- One of two halves that grip the cables where they enter a robot's base. Behind it the cables twist by half a turn each way; ahead of it their plugs must feel nothing.
- Two bundles pass side by side: power, 23 mm thick, and signal, 15 mm.
- The power cables' braids are folded back over their jackets here and must be earthed through the clamp to the base.
- Seat: bare iron, about 74 mm wide and 22 mm along the cables.
- From the seat's centre: M5 threads at ±27 mm across, M3 thread at 12.5 mm, on the signal side.
- The inner half must stay in place by itself while cables are laid.
- Height for the closed clamp: 50 mm. Dry, some dust.
- 600 halves a year.

Both halves can be the same piece, which makes one cutting job of 600. The outline has nearly all the shape, so it is laser cut from 15 mm aluminium plate and then drilled.

Each half is 68 mm wide and 15.5 mm high. The grooves have the bundles' own radii, but their centres lie 0.5 mm beyond the joint. Closed, the clamp therefore squeezes each bundle by 1 mm. Centres at −8.5 and +12.5 mm leave a 2 mm land between the grooves, and put the signal groove over the M3 thread.

An M3 screw sunk in that groove's floor holds the inner half while the cables are laid; its head lies below the cable. Two 5.5 mm holes then take the M5 screws through both halves.

Under the power groove 4.5 mm of metal remains. 6061 conducts well, but its oxide doesn't, so the piece is tinned to keep contact with braids and iron.

On square edges at the grooves' ends the twisting cables would chafe. Both ends of each groove are therefore rounded by 0.8 mm, with a corner-rounding cutter, before the piece is tinned. Rounds of 1 mm would use up the 2 mm land between the grooves; these leave 0.4 mm of it flat at each end. Over the other 13.4 mm of its length, each groove grips at its full depth.

The part in OpenSCAD (millimetres):

```openscad
// Base clamp half. x runs across the cables from the seat's centre, z along them from one face of the plate; the joint is at y = 0, and the face on the seat at y = -15.5.

$fn = 96;
eps = 0.01;

clear_3 = 3.4;
clear_5 = 5.5;
sink_3 = 6;

power = 23;
signal = 15;
screws = 27;
height = 15.5;

clamp_thick = 15;
clamp_bite = 0.5;
clamp_floor = 3.5;
groove_round = 0.8;  // at both ends of each groove, where the cables twist; two of these must fit on the 2 mm land
corner = 2;

// Where the power and the signal bundle lie across a clamp.
power_x = -signal / 2 - 1;
signal_x = power / 2 + 1;

module clamp_blank() {
    half = screws + 7;
    linear_extrude(clamp_thick)
        hull() {
            for (x = [-1, 1] * (half - corner))
                translate([x, corner - height]) circle(corner);
            translate([-half, -1]) square([2 * half, 1]);
        }
}

// A cable groove that flares at both ends.
module groove(size, across) {
    r = size / 2;
    flare = [for (a = [0 : 3.75 : 90])
        [r + groove_round * (1 - sin(a)), groove_round * (1 - cos(a))]];
    n = len(flare);
    translate([across, clamp_bite, 0])
        rotate_extrude()
            polygon(concat(
                [[0, -eps], [r + groove_round, -eps]],
                flare,
                [for (i = [n - 1 : -1 : 0]) [flare[i][0], clamp_thick - flare[i][1]]],
                [[r + groove_round, clamp_thick + eps], [0, clamp_thick + eps]]
            ));
}

// A round hole down along -y, halfway along the cables.
module hole(size, top, floor_y, across) {
    translate([across, top + eps, clamp_thick / 2])
        rotate([90, 0, 0])
            cylinder(d = size, h = top - floor_y + eps);
}

// Both halves are alike. The inner one is fixed by a small screw that lies sunk under the signal bundle.
module clamp_holes() {
    for (x = [-screws, screws])
        hole(clear_5, 0, -height - 0.5, x);
    hole(sink_3, 0, clamp_floor - height, signal_x);
    hole(clear_3, clamp_floor - height, -height - 0.5, signal_x);
}

module clamp_half() {
    difference() {
        clamp_blank();
        groove(power, power_x);
        groove(signal, signal_x);
        clamp_holes();
    }
}

clamp_half();
```
